A server's serial number has to be readable from the front while it runs, but the front has no free surface. This part carries the label and is drawn out by hand.

Datum: the outer face of a steel wall that runs front to rear, and the front one of two posts on it.
- The posts are 4.2 mm across and 15 mm apart, one behind the other. They stand 2 mm out from the wall and end in screw heads 5.6 mm across.
- The wall's front edge is 68.7 mm ahead of the datum post. A flange ends the room 56.7 mm behind it.
- A port panel leaves 1.75 mm beside the wall. The part may widen ahead of the wall's edge, but drives slide out along the wall's far side, 1 mm from the datum face.
- Air holes in the wall start 6.5 mm above and below the posts' line and stay uncovered.
- Travel is 35 mm, with a stop at both ends. It must not creep out through vibration, nor come off.
- Flame-retardant; 3,000 a year.

Everything has to happen in a slit 1.75 mm wide, so the tag is a flat blade, 1.4 mm thick and 11.3 mm high. That height keeps clear of the air holes. I mould it in flame-retardant PC-ABS, which is tough enough to flex, with the parting plane down the middle of the blade.

One slot, 4.4 mm wide, runs over both posts. Its centres are 50 mm apart: the posts' 15 mm plus the 35 mm of travel. The slot's ends are therefore the stops, and the screw heads keep the blade on.

Two small bumps narrow the slot to 3.7 mm just behind the rear post. The 4.2 mm post has to spread them before the tag moves, which holds it in. The strips of blade above and below the slot are the spring. The bumps pass the front post too, about half-way out.

Ahead of the wall the blade ends in an oval grip, 3.6 mm thick and 12.5 mm high. Pulled out, 35 mm of plain blade shows the label.

The grip is slightly too thick as drawn. When the blade lies against the wall, the grip reaches (3.6 − 1.4) / 2 = 1.1 mm past the datum face, 0.1 mm into the drives' way. It must come down to 3 mm, which reaches 0.8 mm.

The model, in CadQuery:

```python
"""Pull tag. It slides on the wall's two posts.

x = 0 is the middle of the blade, and the wall's outer face is at x = 0.8.
y runs to the rear, with the datum post at y = 60; z = 0 is the posts' line.
"""

import cadquery as cq

SIDES = (-1, 1)
T = 1.0
BEND_R = 0.8
BEND = BEND_R + T  # the wall's front edge lies so far behind BAY_MOUTH
CLINCH_HOLE = 4.2
BAY_MOUTH = -10.5
TAG_T = 1.4
TAG_H = 12.5
TAG_POSTS = (60, 75)
TAG_TRAVEL = 35

nose, end = BAY_MOUTH + BEND - 0.3, TAG_POSTS[1] + TAG_TRAVEL

blade = cq.Workplane("XY", origin=(0, nose, 0)).box(
    TAG_T, end + 6 - nose, TAG_H - 1.2, centered=(True, False, True)
)
grip = cq.Workplane("XZ", origin=(0, nose, 0)).ellipse(1.8, TAG_H / 2).extrude(3)

slot_w = CLINCH_HOLE + 0.2
slot = (
    cq.Workplane("YZ")
    .center((TAG_POSTS[0] + end) / 2, 0)
    .slot2D(end - TAG_POSTS[0] + slot_w, slot_w)
    .extrude(1, both=True)
)
neck = (
    cq.Workplane("YZ")
    .pushPoints([(TAG_POSTS[1] + 1.3, s * 2.85) for s in SIDES])  # a springy neck keeps the tag in
    .circle(1)
    .extrude(2, both=True)
)

result = blade.union(grip).cut(slot.cut(neck))
```
